This part seals a robot's vacuum connector to smooth panels at -20 to 150 °C and holds 213.6 N at 0.7 bar below atmosphere, while taking up 10 mm of height, a 7 degree lean and curves down to 500 mm radius. Measured down from the holder's flat 55 mm face, a 22.5 mm spigot runs to a 30 mm flange at 11.5 mm, and a 0.8 mm aluminium dish (57 mm outside, 25 mm bore, 4.5 mm high, collar down) lies inside the part with its top at 3 mm, held down during manufacture by four 3 mm pins from above on a 40 mm circle. There is room for 90 mm across and 35 mm down, the part and dish together must stay under 50 g, and 10,000 are needed a year.

At 150 °C nitrile and polyurethane drop out, so I use silicone, compression moulded around the dish. The force needs a 62.3 mm circle at 0.7 bar; an 80 mm rim with a sealing band outside 71.5 mm leaves a margin for peeling.

One fold above a conical lip has room for the travel in 29 mm of height; the travel under load is to be tested. A stop ring inside, 17 mm above the rim, ends the stroke. The sealing face is a 6 degree cone, steeper than the 4.6 degree slope of the tightest panel, so the rim touches first. A thick heel, 47.5 mm inside, keeps the lip round. It already stretches by 35% to leave the core, so I make it no smaller.

The bore narrows from 22.0 to 21.6 mm level with the dish, where metal backs the seal. The underside is hollow around a 30 mm boss for the flange, which saves about 13 g. Eight grooves carry vacuum under the lip and stop at the band.

CAD program (FreeCAD, mm):

```python
"""Cup body, rim down. Its origin is on the axis at the underside of the dish (the support plate below), toward which the rubber shrinks,
3.8 mm below the holder's face. FOOT_Z, STOP_Z and the corners of the cup's section count from the plane of the rim."""

import FreeCAD as App
import Part
from FreeCAD import Vector
from math import copysign, cos, radians, sin, tan

HEIGHT = 29
HEAD_D = 62
HEAD_DRAFT = 1.5
HEAD_EDGE_R = 2.5
FOOT_Z = 15.8
FOOT_R = 1
CONNECTOR_D = 22.5
GRIP = 0.5  # by which the bore is stretched on it, so that it centres and seals
BORE_D = CONNECTOR_D - GRIP
BORE_DEPTH = 11.5
SEAL_CROWN = 0.25  # a side: the bore seals at the plate, which backs it there but keeps it from shrinking onto the spigot
SEAL_CROWN_R = 30
HOLE_CIRCLE_D = 40
HOLE_COUNT = 4  # left by the pins that clamp the support plate in the mould
HOLE_MOUTH_D = 4
HOLE_MOUTH_ANGLE = 60
HOLE_D = 3
DIMPLE_D = 4
DIMPLE_ANGLE = -45
BOSS_D = 30  # the connector's flange bears on this boss
BOSS_DRAFT = 3
SLOT_W = 4
SLOT_H = 1
SLOT_COUNT = 4  # air slots across the boss
LINING = 1.3  # rubber inside the plate's collar
STOP_Z = 17  # stop ring under that collar: the folded waist lands on it and ends the stroke
STOP_R = 0.5
CREST_D = 68.5
CREST_R = 2
SEAM_R = 0.1  # parting line on the crest
WAIST_D = 60
WAIST_R = 1
UPPER_SLOPE = 45
RETURN_SLOPE = 44
UPPER_WALL = 1.8
RETURN_WALL = 2.2  # at the crest
RETURN_TAPER = 3  # degrees by which that wall thickens toward the waist
CREST_INNER_R = 0.5
HEEL_D = 47.5  # inside; it stretches by a third as the cup is stripped from its core
HEEL_UPPER_R = 1.5
HEEL_LOWER_R = 1
RIM_D = 80
RIM_EDGE = 0.6
BAND_D = 71.5
LIP_SLOPE = 35
SEAL_SLOPE = 6  # one straight cone, so the rim touches first on workpieces down to 430 mm radius
RIB_COUNT = 8
RIB_W = 3
RIB_H = 0.7
RIB_L = 7.3
RIB_RUNOUT = 0.3  # a rib ends blunt, where it sinks into the band
GROOVE_W = 2  # an air groove under each rib leads the vacuum past the heel and out to the band
GROOVE_DEPTH = 0.4
GROOVE_L = 14
PLATE_DEPTH = 3
PLATE_D = 57
PLATE_H = 4.5
PLATE_T = 0.8
PLATE_BEND_R = 2  # inside
PLATE_BORE_D = 25  # its only hole: the pin holes end on whole metal, so no air passes

ORIGIN = Vector(0, 0, 0)
AXIS = Vector(0, 0, 1)


def flank(start, radius, slope):
    """The point at that radius on a wall that runs down from start."""
    return Vector(radius, 0, start.z - abs(radius - start.x) * tan(radians(slope)))


def knee(bend_r, above, below):
    """How far beyond the tip of a bend the walls above and below it would meet."""
    return bend_r * (cos(radians(above - below) / 2) / sin(radians(above + below) / 2) - 1)


def inner_face(corner, slope, wall):
    """The inside of a wall through corner, as a line; the slope is positive where the wall flares downward."""
    drop = copysign(wall / cos(radians(slope)), slope)
    return corner - Vector(0, 0, drop), Vector(cos(radians(slope)), 0, -sin(radians(slope)))


def intersect(line, other):
    """The point where two lines on the XZ plane meet; a line is a point and a direction."""
    (start, along), (other_start, other_along) = line, other
    return start + along * ((other_start - start).cross(other_along).y / along.cross(other_along).y)


def under_lip(diameter):
    """The point at that diameter on the sealing cone."""
    return Vector(diameter / 2, 0, (RIM_D - diameter) / 2 * tan(radians(SEAL_SLOPE)))


CEILING_Z = HEIGHT - PLATE_DEPTH - PLATE_T
BOSS_Z = HEIGHT - BORE_DEPTH
FOOT = Vector(HEAD_D / 2, 0, FOOT_Z)
SHOULDER = Vector(FOOT.x - (HEIGHT - FOOT_Z) * tan(radians(HEAD_DRAFT)), 0, HEIGHT)
CREST = flank(FOOT, CREST_D / 2 + knee(CREST_R, UPPER_SLOPE, RETURN_SLOPE), UPPER_SLOPE)
WAIST = flank(CREST, WAIST_D / 2 - knee(WAIST_R, RETURN_SLOPE, LIP_SLOPE), RETURN_SLOPE)
BAND = flank(WAIST, BAND_D / 2, LIP_SLOPE)
CREST_Z = CREST.z + (CREST.x - CREST_D / 2 + CREST_R) * tan(radians(UPPER_SLOPE - RETURN_SLOPE) / 2)
CREST_IN = intersect(inner_face(CREST, UPPER_SLOPE, UPPER_WALL), inner_face(CREST, -RETURN_SLOPE, RETURN_WALL))
HEEL_UPPER = flank(CREST_IN, HEEL_D / 2, RETURN_SLOPE - RETURN_TAPER)
HEEL_LOWER = under_lip(HEEL_D)
STOP_OUTER = Vector(CREST_IN.x - (STOP_Z - CREST_IN.z) / tan(radians(UPPER_SLOPE)), 0, STOP_Z)
CEILING = Vector(PLATE_D / 2 - PLATE_T - LINING, 0, CEILING_Z)
STOP_INNER = Vector(CEILING.x, 0, STOP_Z)
BOSS_ROOT = Vector(BOSS_D / 2 + (CEILING_Z - BOSS_Z) * tan(radians(BOSS_DRAFT)), 0, CEILING_Z)


def half_section(corners, bends):
    """A face on the XZ plane through corners; bends lists (corner, radius)."""
    edges = []
    ends = []  # where the outline enters and leaves each corner
    for before, corner, after in zip(corners[-1:] + corners[:-1], corners, corners[1:] + corners[:1]):
        radius = next((r for bend, r in bends if bend == corner), 0)
        if not radius:
            ends.append((corner, corner))
            continue
        back = (before - corner).normalize()
        ahead = (after - corner).normalize()
        half_angle = back.getAngle(ahead) / 2
        reach = radius / tan(half_angle)
        middle = corner + (back + ahead).normalize() * (radius / sin(half_angle) - radius)
        ends.append((corner + back * reach, corner + ahead * reach))
        edges.append((len(ends) - 1, Part.Arc(ends[-1][0], middle, ends[-1][1]).toShape()))
    arcs = dict(edges)
    outline = []
    for i, (enter, leave) in enumerate(ends):
        if i in arcs:
            outline.append(arcs[i])
        outline.append(Part.LineSegment(leave, ends[(i + 1) % len(ends)][0]).toShape())
    return Part.Face(Part.Wire(outline))


def outer_section():
    return half_section(
        [ORIGIN, Vector(RIM_D / 2, 0, 0), Vector(RIM_D / 2, 0, RIM_EDGE), BAND, WAIST, CREST, FOOT, SHOULDER, Vector(0, 0, HEIGHT)],
        [(WAIST, WAIST_R), (CREST, CREST_R), (FOOT, FOOT_R), (SHOULDER, HEAD_EDGE_R)],
    )


def inner_section(bore_d):
    """The vacuum room, open below the rim, and the bore; between boss and lining its ceiling is the bare plate."""
    seal = Vector(bore_d / 2 - SEAL_CROWN, 0, CEILING_Z + PLATE_T / 2)
    return half_section(
        [Vector(0, 0, -HEIGHT), Vector(RIM_D / 2, 0, -HEIGHT), Vector(RIM_D / 2, 0, 0), HEEL_LOWER, HEEL_UPPER, CREST_IN,
         STOP_OUTER, STOP_INNER, CEILING, BOSS_ROOT, Vector(BOSS_D / 2, 0, BOSS_Z), Vector(bore_d / 2, 0, BOSS_Z), seal,
         Vector(bore_d / 2, 0, HEIGHT), Vector(0, 0, HEIGHT)],
        [(HEEL_LOWER, HEEL_LOWER_R), (HEEL_UPPER, HEEL_UPPER_R), (CREST_IN, CREST_INNER_R), (STOP_OUTER, STOP_R), (STOP_INNER, STOP_R),
         (seal, SEAL_CROWN_R)],
    )


def plate_section():
    """Heights count from the plate's underside."""
    outside, inside, edge = Vector(PLATE_D / 2, 0, PLATE_T), Vector(PLATE_D / 2 - PLATE_T, 0, 0), PLATE_T - PLATE_H
    return half_section(
        [Vector(PLATE_BORE_D / 2, 0, PLATE_T), outside, Vector(outside.x, 0, edge), Vector(inside.x, 0, edge), inside,
         Vector(PLATE_BORE_D / 2, 0, 0)],
        [(outside, PLATE_BEND_R + PLATE_T), (inside, PLATE_BEND_R)],
    )


def bead(end, toward, length, width, height, runout=0):
    """A round-ended bead that stands height above a face of the lip, from runout beyond end toward the waist."""
    radius = (width**2 / 4 + height**2) / (2 * height)
    along = (toward - end).normalize()
    down = Vector(-along.z, 0, along.x)
    middle = end + along * (length / 2 - runout) + down * (radius - height)
    first = middle - along * ((length - width) / 2)
    last = middle + along * ((length - width) / 2)
    first_tip = first - along * radius
    last_tip = last + along * radius
    outline = [
        Part.Arc(first_tip, first + (down - along).normalize() * radius, first + down * radius),
        Part.LineSegment(first + down * radius, last + down * radius),
        Part.Arc(last + down * radius, last + (down + along).normalize() * radius, last_tip),
        Part.LineSegment(last_tip, first_tip),
    ]
    return Part.Face(Part.Wire([curve.toShape() for curve in outline])).revolve(middle, along, 360)


def polar(shape, count):
    """Copies of shape, evenly spaced around the axis."""
    return [shape.rotated(ORIGIN, AXIS, i * 360 / count) for i in range(count)]


def cup_form(bore_d=BORE_D):
    """Head, bellows and lip, without the room that the plate takes."""
    rib = bead(BAND, WAIST, RIB_L, RIB_W, RIB_H, RIB_RUNOUT)
    groove = bead(under_lip(BAND_D), HEEL_LOWER, GROOVE_L, GROOVE_W, GROOVE_DEPTH)
    form = outer_section().revolve(ORIGIN, AXIS, 360)
    form = form.fuse(polar(rib, RIB_COUNT)).removeSplitter()
    form = form.cut(inner_section(bore_d).revolve(ORIGIN, AXIS, 360))
    form = form.cut(polar(groove, RIB_COUNT))
    # Air slots across the boss
    slot_l = BOSS_D - BORE_D
    slot = Part.makeBox(slot_l, SLOT_W, SLOT_H, Vector((BORE_D + BOSS_D) / 4 - slot_l / 2, -SLOT_W / 2, BOSS_Z))
    form = form.cut(polar(slot, SLOT_COUNT))
    # Pin holes, down to the plate
    top = Vector(HOLE_CIRCLE_D / 2, 0, HEIGHT)
    hole = Part.makeCylinder(HOLE_D / 2, PLATE_DEPTH + PLATE_T / 2, top, -AXIS)
    mouth = Part.makeCone(HOLE_MOUTH_D / 2, 0, HOLE_MOUTH_D / 2 / tan(radians(HOLE_MOUTH_ANGLE / 2)), top, -AXIS)
    form = form.cut(polar(hole.fuse(mouth), HOLE_COUNT))
    # Round hollow between two of the pin holes
    dimple = Part.makeSphere(DIMPLE_D / 2, top).rotated(ORIGIN, AXIS, DIMPLE_ANGLE)
    return form.cut(dimple).removeSplitter()


cup = cup_form().translated(Vector(0, 0, -CEILING_Z))
# Room of the support plate; the rubber wraps both its edges
cup = cup.cut(plate_section().revolve(ORIGIN, AXIS, 360))
cup = cup.fuse(Part.makeTorus(CREST_D / 2, SEAM_R, Vector(0, 0, CREST_Z - CEILING_Z)))

result = cup.removeSplitter()
Part.show(result)
```
